A toothed belt drives the gear of a robot's wrist. Your part is the short shaft between belt pulley and gear cam. Measure from the gear cap's rim, plus toward the gear.

The steel cam has an Ø14 bore from −2.4 to +4.5; a shaft seal fills it from +1.5 on. Two thin ball bearings, 15 × 21 × 4, sit side by side from −2.4 to −10.4. The pulley, also with an Ø14 bore, runs from −10.4 to −18.5. Neither bearing may creep along the shaft. A fixed-length cable tube, Ø9.95, passes through the middle at a different speed and must stay clear.

Speed is up to 3,000 rpm, torque 0.3 N m at peak, and the belt's working pull 24 N, 6.3 mm outside the middle of the nearer bearing. We build 50 a year.

Everything on this shaft is held by fits, so I turn it from 42CrMo4 and grind the seats. Strength isn't the issue: 24 N × 6.3 mm is only 0.15 N m of bending.

The bore is Ø11, which leaves 0.5 mm round the cable tube. The ends are Ø14.03 for the pressed cam and pulley, with a wall of 1.5 mm. Between them the bearing journal is Ø15.01, a light press.

The journal ends at −10.2, while the bearings end at −10.4. The pulley therefore seats on the inner ring and not on the shaft's shoulder. With the cam's hub at the other side, both inner rings are clamped, and no nut or circlip is needed.

At the gear end the shaft stops at +1.4, 0.1 mm before the seal. At the other it is flush with the pulley at −18.5. The whole is 19.9 mm long.

CAD program (build123d, mm):

```python
"""Input shaft."""

import math
from build123d import *

GROUND_PRESS = 0.03
CAM_FRONT = 4.5
FRONT_BEARING = -2.4
BALL_BORE = 15
SLIM_WIDTH = 4
SHAFT_BORE = 11
NOSE_D = 14
SEAL_WIDTH = 3  # of the shaft seal, which shares the cam's bore with the shaft's nose
NOSE_END = CAM_FRONT - SEAL_WIDTH - 0.1
GROUND_SEATS = NOSE_SEAT, JOURNAL = NOSE_D + GROUND_PRESS, BALL_BORE + 0.01
PULLEY_WIDTH = 8.1
GEAR_CAP_END = FRONT_BEARING - 2 * SLIM_WIDTH


def chamfered(outline):
    """An outline of (diameter, z) corners, with a chamfer drawn wherever a corner has a third number."""
    points = []
    for k, (d, z, *size) in enumerate(outline):
        for near_d, near_z, *_ in (outline[k - 1], outline[(k + 1) % len(outline)]) if size else ():
            share = size[0] / math.hypot((near_d - d) / 2, near_z - z)
            points.append((d + (near_d - d) * share, z + (near_z - z) * share))
        points += [] if size else [(d, z)]
    return points


def turn(outline, plane=Plane.XY, mode=Mode.ADD):
    """Revolves an outline of (diameter, z) corners about the plane's normal."""
    with BuildSketch(Plane(plane.origin, plane.x_dir, -plane.y_dir)) as half:
        Polygon(*[(d / 2, z) for d, z in chamfered(outline)], align=None)
    revolve(half.sketch, Axis(plane.origin, plane.z_dir), mode=mode)


def input_shaft_outline():
    nose, journal, end = NOSE_SEAT, JOURNAL, GEAR_CAP_END - PULLEY_WIDTH
    return [(SHAFT_BORE, NOSE_END), (nose, NOSE_END, 0.3), (nose, FRONT_BEARING), (journal, FRONT_BEARING, 0.2),
            (journal, GEAR_CAP_END + 0.2, 0.2), (nose, GEAR_CAP_END + 0.2), (nose, end, 0.3), (SHAFT_BORE, end)]


with BuildPart() as shaft:
    turn(input_shaft_outline())

result = shaft.part
```
